An operator pulls a loaded trolley out of a machine and pushes it across the shop. Design its handle.

- The trolley has two upright corner posts, 490 mm apart between centres, flush with its end face. The deck's top is 515 mm above the floor. Its end rail, 30 mm high, lies on top of the posts and is flush with them. The handle joins the posts on that end face.
- A pallet moves straight up and down above the deck. Over the middle 560 mm its edge is 15 mm inside the end face, so nothing may lean inward over the deck. Its two corners beyond that reach 27 mm out past the end face.
- The grip should be about 800 mm high and far enough out for feet to clear the trolley, at least 150 mm.
- Starting a 200 kg load takes up to 250 N at the grip.
- Bare hands, frequent wiping, no paint. No sharp joints where the hands go.
- 120 a year.

One bent tube gives a grip without joints, so the handle is a single length of 25 x 2 mm stainless tube with four bends of 50 mm radius. That is twice the tube's diameter.

Its legs are 490 mm apart and lie on the outside of the end face. They start 407 mm above the floor, which gives 108 mm of overlap below the deck's top for welding, 78 mm on the posts and 30 mm on the rail. They stay upright until about 590 mm, then slope out at 45 degrees. The grip's centre ends up 805 mm high and 195 mm out from the legs. No part leans over the deck, so the 15 mm to the pallet is kept, and at 515 mm overall the handle fits between the pallet's corners.

Left open, the legs' lower ends would take in water and dirt at each wiping. A stainless disc, 24 mm across and 2 mm thick, is therefore welded over each, all the way round. It is 1 mm smaller than the tube, which leaves a ledge for the weld.

At 250 N, with the grip 290 mm above the deck, each leg sees about 36 N m. The tube's section modulus is 770 mm³, so the stress is 47 MPa, well below the yield of 304.

The model, in build123d:

```python
"""Trolley handle. Z runs up from the legs' lower ends, 407 above the floor; -Y points away from the trolley, whose end face is at y = 12.5."""

from build123d import *

CART_W = 520
CART_TUBE = 30
CART_X = (CART_W - CART_TUBE) / 2
GRIP_D = 25
GRIP_WALL = 2
GRIP_R = 50
GRIP_LEG = 203
GRIP_REACH = 195
CAP_D = GRIP_D - 1  # leaves a ledge for the weld
CAP_T = 2
CUT = Mode.SUBTRACT

side = [(0, 0), (0, GRIP_LEG), (-GRIP_REACH, GRIP_LEG + GRIP_REACH)]
with BuildPart() as handle:
    with BuildLine() as path:
        FilletPolyline(*[(-CART_X, y, z) for y, z in side], *[(CART_X, y, z) for y, z in side[::-1]], radius=GRIP_R)
    with BuildSketch(Pos(-CART_X, 0)):
        Circle(GRIP_D / 2)
        Circle(GRIP_D / 2 - GRIP_WALL, mode=CUT)
    sweep(path=path.wire())
    with Locations((-CART_X, 0, 0), (CART_X, 0, 0)):  # discs that close the legs, below z = 0
        Cylinder(CAP_D / 2, CAP_T, align=(Align.CENTER, Align.CENTER, Align.MAX))

result = handle.part
```
